Design the cover that closes the upper end of the air barrel on a tool release cylinder and lets in the air that drives the piston down. Take heights from the barrel's top end.

The barrel is 107.95 mm outside and 100 mm inside, sealed on its end face by a 103 x 1.5 mm O-ring. Air pressure is 6.9 bar at most and comes through an R1/4 tee at the front, 55 mm from the axis.

Four M8 x 170 bolts on an 84 mm square pull the cover down. Their threads start 136.5 mm below the datum, and each needs 16 mm engaged.

The parked piston rests on a polyurethane ring, 88 x 70 x 3 mm, that you carry with its lower face 1 mm below the datum. The piston's washer is 24 mm across, and its 12 mm stem rises to 18.5 mm.

There is 69 mm of height free. One fitter lifts the unit, so keep it light. Quantity: 1,500 a year.

The cap is a 110 mm square block, 33 mm high, milled from 6061-T6 bar. It weighs about 0.9 kg, against 2.6 kg in steel, and the load is modest. Air inside the O-ring lifts with about 0.69 x π/4 x 106² = 6.1 kN, or 1.5 kN a bolt.

A 108.2 mm recess, 2.5 mm deep, centres the barrel. The O-ring's groove is cut in its floor in the same set-up. The polyurethane ring sits in a further 2 mm recess, which leaves 1 mm of it standing out to meet the piston.

A 32 mm pocket in the middle clears the piston's nut and leaves 4 mm over the stem. The air port enters at mid-height, and an 8 mm passage leads from it into this pocket. Air therefore reaches the piston's top even while the piston lies against the ring.

The bolt heads seat 17.5 mm above the barrel's end, which gives 170 - 136.5 - 17.5 = 16 mm of thread. Their counterbores are 13 mm deep, so the heads lie below the top face.

The model, in build123d:

```python
"""Top cap, from its underside, which lies 2.5 mm below the barrel's top end."""

import math
from build123d import *

CORNER_R = 1  # upright edges
SPIGOT_H = 2.5
FACE_CORD, FACE_SINK, FACE_W = 1.5, 1.15, 2  # O-ring between two faces, and its groove
POINT = math.tan(math.radians(31))  # height of a drill's point over its radius
G14 = 13.16
CORE = {4: 3.3, 5: 4.2, 6: 5, 8: 6.8, G14: 11.8}
CLEAR = {3: 3.4, 4: 4.5, 5: 5.5, 8: 9}
HEAD_SEAT = 14  # counterbore for M8
PORT_THREAD = 12.5
AIR_HOLE = 8
CAP_W, CAP_T = 110, 33
TIE_SQUARE = 84
TIE_SINK = 13
CAP_SEAT_D, NUT_ROOM_D, NUT_ROOM_Z, CAP_PORT_DEPTH, CAP_PASSAGE = 108.2, 32, 25, 16, 41
END_RING = 103  # O-rings on the barrel's end faces
BUFFER_OD = 88
BUFFER_SINK = 2
CORNERS = [(1, 1), (-1, 1), (-1, -1), (1, -1)]
TIE_XY = [(i * TIE_SQUARE / 2, j * TIE_SQUARE / 2) for i, j in CORNERS]
UP, DOWN = (Align.CENTER, Align.CENTER, Align.MIN), (Align.CENTER, Align.CENTER, Align.MAX)
Y = Vector(0, 1, 0)


def facing(point, way):
    """A place whose z axis points along way."""
    return Plane(origin=point, z_dir=way).location


def disc(d, z, h, mode=Mode.ADD):
    with Locations((0, 0, z)):
        Cylinder(d / 2, h, align=UP, mode=mode)


def bore(d, z, h):
    disc(d, z, h, Mode.SUBTRACT)


def end_groove(z):
    """For the O-ring on an end of the air barrel, from z upward."""
    add(Pos(0, 0, z) * make_sleeve(END_RING + FACE_CORD - FACE_W, END_RING + FACE_CORD + FACE_W, FACE_SINK), mode=Mode.SUBTRACT)


def drilled(d, depth, thread=0, thread_depth=0):
    """A hole into -z that ends in the drill's point, and its thread."""
    Cylinder(d / 2, depth, align=DOWN, mode=Mode.SUBTRACT)
    with Locations((0, 0, -depth)):
        Cone(0, d / 2, d / 2 * POINT, align=DOWN, mode=Mode.SUBTRACT)
    if thread:
        Cylinder(thread / 2, thread_depth, align=DOWN, mode=Mode.SUBTRACT)


def tapped(thread, thread_depth, depth):
    drilled(CORE[thread], depth, thread, thread_depth)


def make_sleeve(inside, outside, h):
    with BuildPart() as sleeve:
        disc(outside, 0, h)
        Hole(inside / 2)
    return sleeve.part


with BuildPart() as cap:
    Box(CAP_W, CAP_W, CAP_T, align=UP)
    fillet(cap.edges().filter_by(Axis.Z), CORNER_R)
    bore(CAP_SEAT_D, 0, SPIGOT_H)
    end_groove(SPIGOT_H)
    bore(BUFFER_OD + 1, SPIGOT_H, BUFFER_SINK)
    bore(NUT_ROOM_D, 0, NUT_ROOM_Z)
    with Locations(*[(x, y, CAP_T) for x, y in TIE_XY]):
        CounterBoreHole(CLEAR[8] / 2, HEAD_SEAT / 2, TIE_SINK)
    with Locations(facing((0, -CAP_W / 2, CAP_T / 2), -Y)):
        tapped(G14, PORT_THREAD, CAP_PORT_DEPTH)
        drilled(AIR_HOLE, CAP_PASSAGE)

result = cap.part
```
